A spray arm is rocked to and fro by a motor's crank, and this piece joins the crank to the arm's lever. Its two pivots are stainless shoulder screws, 5 mm in diameter with 5 mm between head and seat, and 70 mm apart. The crank's radius is 18.5 and the lever's is 30, while the nozzle swings at 150, so play at the lever shows five times over at the nozzle. In mid-stroke the motor's peak torque of 1.6 N m puts about 90 N into the link, pushing and pulling, at up to 99 cycles a minute. If the arm jams near the crank's dead centre, the force can be ten times as high. It works under a wet chamber where drips are possible. The yearly need is 80.

Play decides this piece, not strength. Its two bronze bushes are sized to 5.03 on the 5 mm shoulders. That allows 0.06 of lost motion in all, or 0.3 at the nozzle.

The plate is 4.76 thick, which leaves 0.24 of end play under the screw heads. At 12 wide it keeps 2 mm beside each bush. The pull is 90 N on 19 mm², under 5 MPa, and the pressure in the bushes is under 4 MPa. A jam near dead centre raises both tenfold: 47 MPa in the plate is still far below yield, and 38 MPa in the bushes is within the 50 or so that such bronze bears at a standstill.

It is cut by laser from 304 with round ends, then reamed to 8 in a jig that also sets the 70 between centres, and passivated. Nothing is bent. Then a bought bush of oil-filled bronze, 4.7 long, is pressed into each hole and sized with a smooth pin, which leaves its pores open. Bare holes wouldn't do: dry stainless galls on stainless, and the crank's pin turns right round in its hole up to 99 times a minute, so the 0.03 of clearance would soon grow. Wear of the bushes is still the link's weak point and wants checking in service; worn ones can be pressed out and replaced.

The model, in CadQuery:

```python
"""Jet link."""

import cadquery as cq

THIN_PLATE = 4.76
BUSH_HOLE = 8  # for pressed-in bronze bushes, sized to 5.03 in place
LINK_L = 70

result = (
    cq.Workplane("XY")
    .center(LINK_L / 2, 0)
    .slot2D(LINK_L + 12, 12)
    .extrude(THIN_PLATE)
    .pushPoints([(-LINK_L / 2, 0), (LINK_L / 2, 0)])
    .circle(BUSH_HOLE / 2)
    .cutThruAll()
)
```
